Sun, spray and up to 15 N of rotor wash fall on this cover, which encloses the front, sides and top of a drone's battery bay; 300 are made a year. From the floor's centre (x port, y aft, z up, mm), the pack is 180 wide, starts at y = −91 and reaches up to z = 112, its stop reaches y = −116, its rails reach x = ±94 up to z = 19.5, and a hoop closes the rear from y = 112.2. The floor has M2.5 threads at (0, −143.5), (±101, −140), (±104.5, 0) and (±106.5, 102), a 12 mm grommet for leads sits in the roof at y = −112, cooling air comes up through the floor and must get out, and 20 mm legs at y = ±65 lean inward by 22.5° from x = ±159 at the floor.

This is a large thin shell with little load, so it is vacuum-formed. At 300 a year one simple tool is enough, where an injection mould would not pay. ASA stands up to sun, and the wall is 1.5 mm.

The walls lean in by 2° so that the shell leaves its tool, and this also takes them 4 mm further from the legs at the shoulder. Three upright channels a side, 3 mm deep, stiffen the flat walls. The outer two lie beside the legs and leave about 4.5 mm there at the shoulder. At the pack's top the channels are still more than 3 mm from it.

An 8 mm flange round the foot takes the seven screws. The rear is cut open at y = 112, just short of the hoop. Four upright slots of 28 × 6.5 mm in each side, high up between and beside the channels, let the warm air out. They are milled after forming, as are the flange's corners.

CAD program (FreeCAD, mm):

```python
"""Bay cover."""

import math

import FreeCAD as App
import Part
from FreeCAD import Vector

HARNESS_Y = -112
BAY_X = 102
BAY_FRONT = -141
BAY_END = 112
BAY_H = 123
BAY_WALL = 1.5
BAY_DRAFT = 2
BAY_FLANGE = 8
BAY_CHANNELS, BAY_CHANNEL, BAY_CORNER = (-60, 0, 60), (12, 8, 3), 9  # upright channels in the sides, and one in the front: half widths, depth
BAY_SLOTS, BAY_SLOT_Z, BAY_SLOT = (-93, -27, 27, 93), 93, (28, 6.5)
BAY_SCREWS = [(0, BAY_FRONT - 2.5), *[(side * x, y) for side in (1, -1) for x, y in ((BAY_X - 1, BAY_FRONT + 1), (BAY_X + 2.5, 0), (BAY_X + 4.5, 102))]]
CLEAR = {2: 2.4, 2.5: 2.9, 3: 3.4, 4: 4.5, 5: 5.5, 6: 6.6, 8: 9}
UP = Vector(0, 0, 1)
DOWN = Vector(0, 0, -1)


def tan(degrees):
    return math.tan(math.radians(degrees))


def rod(d, length, at, way=UP):
    """A cylinder that starts at a point and runs one way."""
    return Part.makeCylinder(d / 2, length, at, way)


def polygon(points, z=0):
    """A closed wire through these points at one height."""
    corners = [Vector(x, y, z) for x, y in points]
    return Part.makePolygon(corners + corners[:1])


def inset(points, by):
    """A polygon with every side moved to its left."""
    moved = []
    for k, point in enumerate(points):
        here = Vector(*point)
        before = (here - Vector(*points[k - 1])).normalize()
        after = (Vector(*points[(k + 1) % len(points)]) - here).normalize()
        mean = (before + after).normalize()
        shift = by / mean.dot(before)
        moved.append((here.x - mean.y * shift, here.y + mean.x * shift))
    return moved


def both_sides(half):
    """A symmetric outline from its +x half, which runs toward +y."""
    return [*half, *[(-x, y) for x, y in reversed(half)]]


def bay_loft(*levels):
    """The bay's plan at these heights, each moved inward by so much. It runs on past the cover's open rear end."""
    (mouth, floor, depth), far = BAY_CHANNEL, BAY_END + 25
    side = [point for y in BAY_CHANNELS for point in ((BAY_X, y - mouth), (BAY_X - depth, y - floor), (BAY_X - depth, y + floor), (BAY_X, y + mouth))]
    plan = both_sides([(floor, BAY_FRONT + depth), (mouth, BAY_FRONT), (BAY_X - BAY_CORNER, BAY_FRONT), (BAY_X, BAY_FRONT + BAY_CORNER), *side, (BAY_X, far)])
    return Part.makeLoft([polygon(inset(plan, shift), z) for z, shift in levels], True, True)


def bay_body(by):
    """The bay's cover as a solid, with all faces moved inward by so much."""
    shoulder = BAY_H - 6 - by * tan(22)
    return bay_loft((0, by), (shoulder, by + shoulder * tan(BAY_DRAFT)), (BAY_H - by, by * tan(22) + shoulder * tan(BAY_DRAFT) + 6))


def bay_slot(y):
    """An upright slot through both sides."""
    length, width = BAY_SLOT
    r = width / 2
    low, high = BAY_SLOT_Z - length / 2 + r, BAY_SLOT_Z + length / 2 - r
    x = -BAY_X
    edges = [
        Part.LineSegment(Vector(x, y + r, low), Vector(x, y + r, high)).toShape(),
        Part.Arc(Vector(x, y + r, high), Vector(x, y, high + r), Vector(x, y - r, high)).toShape(),
        Part.LineSegment(Vector(x, y - r, high), Vector(x, y - r, low)).toShape(),
        Part.Arc(Vector(x, y - r, low), Vector(x, y, low - r), Vector(x, y + r, low)).toShape(),
    ]
    return Part.Face(Part.Wire(edges)).extrude(Vector(2 * BAY_X, 0, 0))


BAY_RIM = both_sides([(BAY_X + BAY_FLANGE, BAY_FRONT - BAY_FLANGE), (BAY_X + BAY_FLANGE, BAY_END + 12)])

rim = Part.Face(polygon(BAY_RIM)).extrude(Vector(0, 0, BAY_WALL))
rim = rim.makeFillet(BAY_FLANGE, [e for e in rim.Edges if e.BoundBox.ZLength > BAY_WALL / 2])
foot = bay_loft((BAY_WALL, -0.7), (BAY_WALL + 1.2, 0.5))  # the wall's foot

cover = bay_body(0).fuse(rim).removeSplitter()
cover = cover.fuse(foot).removeSplitter()
cover = cover.cut(bay_body(BAY_WALL))

# the open rear end
cover = cover.cut(Part.makeBox(300, 50, BAY_H + 20, Vector(-150, BAY_END, -10)))

for y in BAY_SLOTS:
    cover = cover.cut(bay_slot(y))
for x, y in BAY_SCREWS:
    cover = cover.cut(rod(CLEAR[2.5], BAY_WALL, Vector(x, y, 0)))
cover = cover.cut(rod(12, 4, Vector(0, HARNESS_Y, BAY_H), DOWN))

result = cover.removeSplitter()
Part.show(result)
```
